This member runs along the right side of a delivery robot's welded chassis, between two cross walls 360 mm apart, and takes the suspension's push. Measure x from the robot's centreline, y forward from the wheel axle and z from the floor. The battery tray's lip offers a weld face at x = 97, z 74 to 98. A wheel's cable boot reaches in to x = 102, and the tyre starts at x = 182.

From below, a spring seat meets it, held by an M5 screw at (124.5, -100), and a rubber stop at (124.5, 0) can push up with 800 N. The top, at z = 220, carries a wall welded on at x = 138 to 141, and a light cover on two M4 screws at (154, ±150), driven from above. It also passes cables at (118, ±155) and holds two snap-in sockets at (118, 90) and (118, 125), all in 16 mm holes. A bar that limits droop is welded on at z = 53. We build 300 a year, for indoor use.

The boot leaves 5 mm beside the tray's lip, so the upright wall has to be thin. I use 3 mm S355 sheet, laser cut with one bend: a web at x 97 to 100, which clears the boot by 2 mm, and a flange out to x = 162, 20 mm short of the tyre.

The rubber stop is the worst load. It acts 26 mm from the web's middle, so 800 N gives 20.8 N m. If 70 mm of length carries it, the stress is 20,800 / (70 × 3² / 6) = 198 MPa, well under 355.

The web runs down to z = 53, laps the whole flat of the tray's lip for the weld, and meets the droop bar with its lower edge. The two M4 points get 5.4 mm holes for press-in nuts, since 3 mm of steel holds only four turns of thread. The 16 mm holes start 7 mm beyond the bend, so bending does not pull them oval.

CAD program (OpenSCAD, mm):

```openscad
// Right girder.

$fn = 96;

WALL = 3;  // ABS covers
SKIRT_TOP = 223;
PLATE = 3;
TRAY_LOW = 53;
TRAY_TOP = SKIRT_TOP - WALL;
TRAY_X = 97;
TRAY_Y = 180;
TRAY_FLANGE = 162;
BAND_SCREWS = [for (y = [-150, 150]) [154, y]];
GIRDER_WAY = [118, 155];
GROMMET = 16;
ARM_IN = 112;
ARM_W = 25;
ARM_X = ARM_IN + ARM_W / 2;
SPRING_Y = -100;
WHEEL_SOCKETS = [[118, 125], [118, 90]];  // motor, sensor
CLEAR_M5 = 5.5;
CLINCH_M4 = 5.4;  // hole for a self-clinching nut
BOTH = [1, -1];
eps = 0.01;

GIRDER_WAYS = [for (end = BOTH) [GIRDER_WAY[0], end * GIRDER_WAY[1]]];

// A rectangle between its upper left and lower right corners, the upper left one rounded.
module rounded_block(upper, lower, r) {
    hull() {
        translate([upper[0] + r, upper[1] - r]) circle(r);
        polygon([[upper[0], lower[1]], lower, [lower[0], upper[1]]]);
    }
}

// Section of the bent sheet; r is the inside radius.
module sheet_section(t, r) {
    difference() {
        rounded_block([TRAY_X, TRAY_TOP], [TRAY_FLANGE, TRAY_LOW], r + t);
        rounded_block([TRAY_X + t, TRAY_TOP - t], [TRAY_FLANGE + eps, TRAY_LOW - eps], r);
    }
}

// Round holes through the flange.
module holes(points, d) {
    for (p = points)
        translate([p[0], p[1], TRAY_TOP - PLATE - eps])
            cylinder(d = d, h = PLATE + 2 * eps);
}

// laps the tray's lip
module girder() {
    difference() {
        rotate([90, 0, 0])
            linear_extrude(height = 2 * TRAY_Y, center = true)
                sheet_section(PLATE, PLATE);
        holes(BAND_SCREWS, CLINCH_M4);
        holes([[ARM_X, SPRING_Y]], CLEAR_M5);
        holes(concat(GIRDER_WAYS, WHEEL_SOCKETS), GROMMET);
    }
}

girder();
```
